A handwheel's grip is a steel tube 60 mm long with a 10 mm bore and a 16.5 mm outer end, and it must spin freely while the wheel is cranked. This part carries the tube and keeps it on. It fixes into an M6 thread that runs through the wheel's 11 mm rim, and the hand pushes sideways with 90 N at the tube's middle. It should go in and out with a common screwdriver; 1,500 are made a year.

It is a shoulder screw: the tube turns on a 9.9 mm pin, and a 13 mm head keeps it on. The pin is 60.4 mm long, so tightening the screw cannot pinch the 60 mm tube. The head's rim is rounded 3.5 mm for the palm.

The hand's moment is 90 × 30 = 2,700 N mm. The shoulder should take it, not the thin stud. To keep the whole shoulder closed, the M6 stud needs about 1.6 kN of preload, which is 1,600 / 15.2 = 105 MPa in its 4.4 mm relief.

The stud is 9 mm long and stays within the rim. All of it is turned from 11SMnPb30 bar, with a centre hole in the stud's end to support the long piece. A slot in the head takes the screwdriver.

The part in CadQuery (millimetres):

```python
"""Grip spindle."""

from math import radians, tan
import cadquery as cq

PITCH = {3: 0.5, 4: 0.7, 5: 0.8, 6: 1, 8: 1.25, 10: 1.5}
CENTRE_DEEP = 2
STUD = (6, 9)
GRIP_D = 16.5
GRIP_L = 60
GRIP_PIN_D = 10
GRIP_HEAD_D = 13
GRIP_HEAD_H = 4
GRIP_PLAY = 0.4
DRIVER_SLOT = 1.2, 1.5

stud_d, stud_l = STUD
stud_chamfer = 0.8 * PITCH[stud_d]
relief_d, relief_l = stud_d - 1.6 * PITCH[stud_d], 2 * PITCH[stud_d]

d, head = GRIP_PIN_D - 0.1, GRIP_L + GRIP_PLAY
top = head + GRIP_HEAD_H
head_radius = 3.5

# Half section, from the tip of the centre hole up to the top of the head
spindle = (
    cq.Workplane("XZ")
    .moveTo(0, -stud_l + CENTRE_DEEP)
    .lineTo(CENTRE_DEEP * tan(radians(30)), -stud_l)
    .lineTo(stud_d / 2 - stud_chamfer, -stud_l)
    .lineTo(stud_d / 2, -stud_l + stud_chamfer)
    .lineTo(stud_d / 2, -relief_l)
    .lineTo(relief_d / 2, -relief_l)
    .lineTo(relief_d / 2, 0)
    .lineTo(d / 2, 0)
    .lineTo(d / 2, head)
    .lineTo(GRIP_HEAD_D / 2, head)
    .lineTo(GRIP_HEAD_D / 2, top - head_radius)
    .tangentArcPoint((GRIP_HEAD_D / 2 - head_radius, top), relative=False)
    .lineTo(0, top)
    .close()
    .revolve(360, (0, 0, 0), (0, 1, 0))
)

driver_slot = (
    cq.Workplane("XY", origin=(0, 0, top))
    .rect(DRIVER_SLOT[0], GRIP_D)
    .extrude(-DRIVER_SLOT[1])
)

result = spindle.cut(driver_slot)
```
